- One shelf for a robot's boards and switchgear, about 0.5 kg. The switchgear goes on at the bench, the boards once the shelf is in the robot.
- Datum: robot's middle, x left, y aft. Shelf underside at height 125.
- Supports: a wall's top edge along y 95 to 98; M4 posts at (±84, 106), (-84, 150) and (24, 208).
- Power board, M3: x -36 ±51, y 194 ±30.
- Motion board, M3: x 60 ±27, y 178 ±44.
- Computer, M2.5: x -21 ±29, y 129 ±24.5.
- Contactor at (-27, 70) and fuse block at (24, 70): two M4 each, 40 apart along y. Diode at (50, 113): two M4, 40 apart along x.
- Room: motor drives stand at x ±95 from y 102 aft; a post ends at y 38; the tail's terminals begin near y 240.
- Boards need air below. 300 a year.

Everything stands on one level, so the shelf is a flat 2 mm 5052 sheet, laser-cut and anodised, with no fold.

Its outline is a T. The main field is 186 wide, which leaves 2 to the drives on each side, and runs from y 95 to 230. A tab 104 wide reaches forward to y 43, just short of the post, and carries the contactor and the fuse block. The wall's edge supports the sheet where tab and field meet, so the tab overhangs by only 52.

Once the shelf is in, nobody can hold a nut under it. So all fastening is pressed into the sheet beforehand: twelve 4.2 holes take standoffs for the three boards, which also gives them air below, and six 5.4 holes take M4 clinch nuts for the switchgear. The four standoffs at x ±87 set the main field's width: they sit 6 from the sheet's side edges, which is what such standoffs need. A field 184 wide would leave them 1 less, and the edge could bulge and loosen their grip. Four plain 4.5 holes fit the posts. One post stands in the gap between the power and motion boards, so its screw stays reachable.

The part in build123d (millimetres):

```python
"""Electronics plate. x and y are the robot's; z 0 is the shelf's underside, at height 125 in the robot."""

from functools import cache
from build123d import *

SHEET = 2
REAR_WALL_Y = 95
SHELF_W = 186  # keeps the outer standoffs 6 from the edge
SHELF_TO = 230
SHELF_TAB = (104, 52)
SHELF_POSTS = [(-84, 106), (84, 106), (-84, 150), (24, 208)]
SWITCHGEAR_AT, SWITCHGEAR_HOLES = {"Contactor": (-27, 70, 0), "Fuse block": (24, 70, 0), "Charge diode": (50, 113, 90)}, 40
BOARD_EDGE = 4
POWER_BOARD, MOTION_BOARD = (110, 68), (96, 62)
COMPUTER_PATTERN = (58, 49, -10)
POWER_AT, MOTION_AT, COMPUTER_AT = (-36, 194, 0), (60, 178, 90), (-31, 129, 180)  # x, y and turn
CLEAR = {3: 3.4, 4: 4.5, 5: 5.5, 6: 6.6, 8: 9}
CLINCH = {4: (7.9, 5.4), 5: (8.7, 6.4)}  # body, hole
STANDOFF_HOLE = 4.2
UP = (0, 0, 1)
SIDES = (1, -1)


def standing(spot, z):
    """An upright place from its x, y and turn."""
    return Location((*spot[:2], z), (0, 0, spot[2]))


def grid(w, h, x=0, y=0):
    return [(x + sx * w / 2, y + sy * h / 2) for sx in SIDES for sy in SIDES]


def in_plan(places, spots):
    """Where the spots of each place lie on the shelf."""
    return [tuple((place * Pos(*spot)).position)[:2] for place in places for spot in spots]


def corner_holes(size):
    return grid(size[0] - 2 * BOARD_EDGE, size[1] - 2 * BOARD_EDGE)


BOARD_HOLES = [hole for size, spot in ((POWER_BOARD, POWER_AT), (MOTION_BOARD, MOTION_AT)) for hole in in_plan([standing(spot, 0)], corner_holes(size))]
COMPUTER_HOLES = in_plan([standing(COMPUTER_AT, 0)], grid(*COMPUTER_PATTERN))
SWITCHGEAR_SPOTS = in_plan([standing(spot, 0) for spot in SWITCHGEAR_AT.values()], [(0, side * SWITCHGEAR_HOLES / 2) for side in SIDES])


def rounded(corners, radius):
    with BuildSketch() as outline:
        with BuildLine():
            FilletPolyline(*corners, radius=radius, close=True)
        make_face()
    return outline.sketch


@cache
def make_electronics_plate():
    half = [(SHELF_TAB[0] / 2, REAR_WALL_Y - SHELF_TAB[1]), (SHELF_TAB[0] / 2, REAR_WALL_Y), (SHELF_W / 2, REAR_WALL_Y), (SHELF_W / 2, SHELF_TO)]
    with BuildPart() as shelf:
        extrude(rounded(half + [(-x, y) for x, y in half[::-1]], 4), amount=SHEET, dir=UP)
        for d, spots in ((STANDOFF_HOLE, BOARD_HOLES + COMPUTER_HOLES), (CLINCH[4][1], SWITCHGEAR_SPOTS), (CLEAR[4], SHELF_POSTS)):
            with Locations(*spots):
                Hole(d / 2)
    return shelf.part


result = make_electronics_plate()
```
